- Joins a robot car's wheel to its gearmotor; the wheel must come off with small hand tools. 12,000 a year.
- Datum: the wheel's middle plane and axle; z outward.
- Motor shaft: 3 mm, 2.5 over the flat, flat from z −15.8, end at z −7. The gearbox's bush ends at z −16.3.
- Hub: two webs fill z −1.5 to 1.5, with a hole of radius 9.5 and three keyways 2.6 mm wide out to radius 10.8. Beyond the webs the bore has radius 11.6.
- A cover outside presses the webs inward by a 2.2 x 6.5 mm tapping screw on the axis. Its head seats at z 4.5, and the cover's underside is at z 3.
- A tool can reach in only between z −16 (a board's edge) and −12.5 (the wheel).
- Torque: 15 mN m running, 70 stalled. Pupils tug the wheel with 20 N.
- One side pin at most in the mould.

ABS will not hold an M2 thread that is tightened often, so the set screw runs in a steel nut, trapped in a boss on the stem. The trap opens toward the motor and draws with the mould; the screw's hole takes the one side pin. It sits at z −13.3, where a 0.9 mm key passes between board and wheel.

The D bore is 3.1 mm, an easy slide, and its flat carries the torque. The nut's notch leaves 5.2 mm of plain flat. At stall that sees 3 × 70 / (5.2 × 1.12²) = 32 MPa, tolerable only briefly; running, it is 7.

A 1.5 mm disc of radius 11.3 backs the inner web, and six ribs stiffen it. A pilot ring of radius 9.4 and three keys rise to z 1.2. They cross the joint, so they centre and drive both webs, yet stay below the outer face and leave the cover free to clamp.

The screw's boss ends at z 2.7, short of the cover, with a drafted 1.8 mm pilot hole.

The model, in build123d:

```python
"""Wheel coupler."""

import math
from build123d import *

TRACK = 110
FIT = 0.2  # the play of moulded pockets, pilots and keys
BORE_R = 11.6
WEB_R = 9.5  # the hole in the two webs that coupler and cover clamp
WEB_T = 1.5
KEYS = 3
KEY_W = 2.4
KEY_R = 10.6
LEAD_IN = 0.3
DRAFT = 1
GATE_FLAT = 0.3  # keeps the gate's stub off the hub's bore
NAVE_UNDER = 3
BOSS_TOP = NAVE_UNDER - 0.3  # stays short of the cover's underside, so the screw's whole force clamps the webs
STEM_R = 2.9
STEM_END = -15.3
DISC_T = 1.5
D_BORE = 3.1  # slides on the N20 shaft; its flat carries the torque
SET_AT = -13.3  # the key passes between board and wheel
SET_BOSS = (5.5, 6.6)  # reach and width
SET_NUT_TOP = 3.9  # from the axis to the wall that the nut bears on
PILOT_HOLE = 1.8  # for the 2.2 tapping screw
MOTOR_X = 38
SHAFT_D = 3  # N20 output shaft: 3 mm, 2.5 over the flat
SHAFT_FLAT = 2.5
SHAFT_L = 10
NUT_TRAP = 4.1  # across flats: takes the largest M2 nut, and stops the corners of the smallest
M2_NUT = (2, 4, 1.6)
M2_HOLE = 2.2
UP = (Align.CENTER, Align.CENTER, Align.MIN)


def lean(height):
    """What the draft takes off over a height."""
    return height * math.tan(math.radians(DRAFT))


under = -WEB_T - DISC_T
bore_floor = MOTOR_X + SHAFT_L - TRACK / 2
pilot, pilot_top = WEB_R - FIT / 2, WEB_T - LEAD_IN
trap = M2_NUT[2] + FIT / 2
with BuildPart() as coupler:
    with BuildSketch(Plane.XZ) as section:  # stem, disc, pilot ring and screw boss
        Polygon((0, STEM_END), (STEM_R - lean(under - STEM_END), STEM_END), (STEM_R, under), (BORE_R - 0.3, under), (BORE_R - 0.3, -WEB_T),
                (pilot, -WEB_T), (pilot, pilot_top - LEAD_IN), (pilot - LEAD_IN, pilot_top), (pilot - 1.2, pilot_top), (pilot - 1.3, -WEB_T),
                (STEM_R - 0.3, -WEB_T), (STEM_R - 0.4, BOSS_TOP), (0, BOSS_TOP), align=None)
        fillet([section.vertices().sort_by_distance((*corner, 0))[0] for corner in ((STEM_R, under), (STEM_R - 0.3, -WEB_T), (pilot - 1.3, -WEB_T))], 0.5)
    revolve(axis=Axis.Z)
    with Locations((0, 0, -WEB_T)), PolarLocations(KEY_R - 0.9, KEYS):  # keys that drive both hub halves
        Box(1.8, KEY_W, WEB_T + pilot_top, align=UP)
    with BuildSketch(Plane.XY.offset(under)):  # ribs between stem and disc
        with PolarLocations(STEM_R + 2.4, 2 * KEYS):
            Rectangle(6, 1)
    extrude(amount=-3, taper=DRAFT)
    with BuildSketch(Plane.XY.offset(under)):  # boss for the set screw
        with Locations((SET_BOSS[0] + lean(under - STEM_END), 0)):
            RectangleRounded(SET_BOSS[0] + 1, SET_BOSS[1] + 2 * lean(under - STEM_END), 1.2, align=(Align.MAX, Align.CENTER))
    extrude(amount=STEM_END - under, taper=DRAFT)
    with BuildSketch(Plane.XY.offset(STEM_END)):  # D bore for the N20 shaft
        Circle(D_BORE / 2)
        with Locations((SHAFT_FLAT - SHAFT_D + D_BORE / 2, 0)):
            Rectangle(D_BORE, D_BORE, align=(Align.MIN, Align.CENTER), mode=Mode.SUBTRACT)
    extrude(amount=bore_floor - STEM_END, mode=Mode.SUBTRACT)
    with BuildSketch(Plane.YZ.offset(SET_NUT_TOP)):  # the nut's trap opens toward the motor
        with Locations((0, SET_AT)):
            RegularPolygon(NUT_TRAP / 2, 6, major_radius=False, rotation=30)
            Rectangle(NUT_TRAP, NUT_TRAP, align=(Align.CENTER, Align.MAX))
    extrude(amount=-trap, mode=Mode.SUBTRACT)
    with BuildSketch(Plane.XY.offset(SET_AT)):  # it goes on narrower, to core the boss out
        with Locations((SET_NUT_TOP - trap / 2, 0)):
            Rectangle(trap, M2_HOLE)
    extrude(amount=under - SET_AT, taper=DRAFT, mode=Mode.SUBTRACT)
    with BuildSketch(Plane.YZ):  # the screw's way: a notch from the bore to the trap, a hole through the outer wall
        with Locations((0, SET_AT - M2_HOLE)):
            SlotCenterToCenter(2 * M2_HOLE, M2_HOLE, rotation=90)
    extrude(amount=SET_NUT_TOP - FIT, mode=Mode.SUBTRACT)
    with Locations(Plane.YZ.offset(SET_BOSS[0] + 1)), Locations((0, SET_AT)):
        Hole(M2_HOLE / 2, SET_BOSS[0] + 1 - SET_NUT_TOP + FIT)
    with BuildSketch(Plane.XZ):  # lead-in for the shaft; the wheel screw's pilot hole has draft
        Polygon((0, STEM_END), (D_BORE / 2 + LEAD_IN, STEM_END), (0, STEM_END + D_BORE / 2 + LEAD_IN), align=None)
        Polygon((0, bore_floor), (PILOT_HOLE / 2 - 0.1, bore_floor), (PILOT_HOLE / 2, BOSS_TOP - LEAD_IN), (PILOT_HOLE / 2 + LEAD_IN, BOSS_TOP), (0, BOSS_TOP), align=None)
    revolve(axis=Axis.Z, mode=Mode.SUBTRACT)
    split(bisect_by=Plane.YZ.offset(0.3 + GATE_FLAT - BORE_R))

result = coupler.part
```
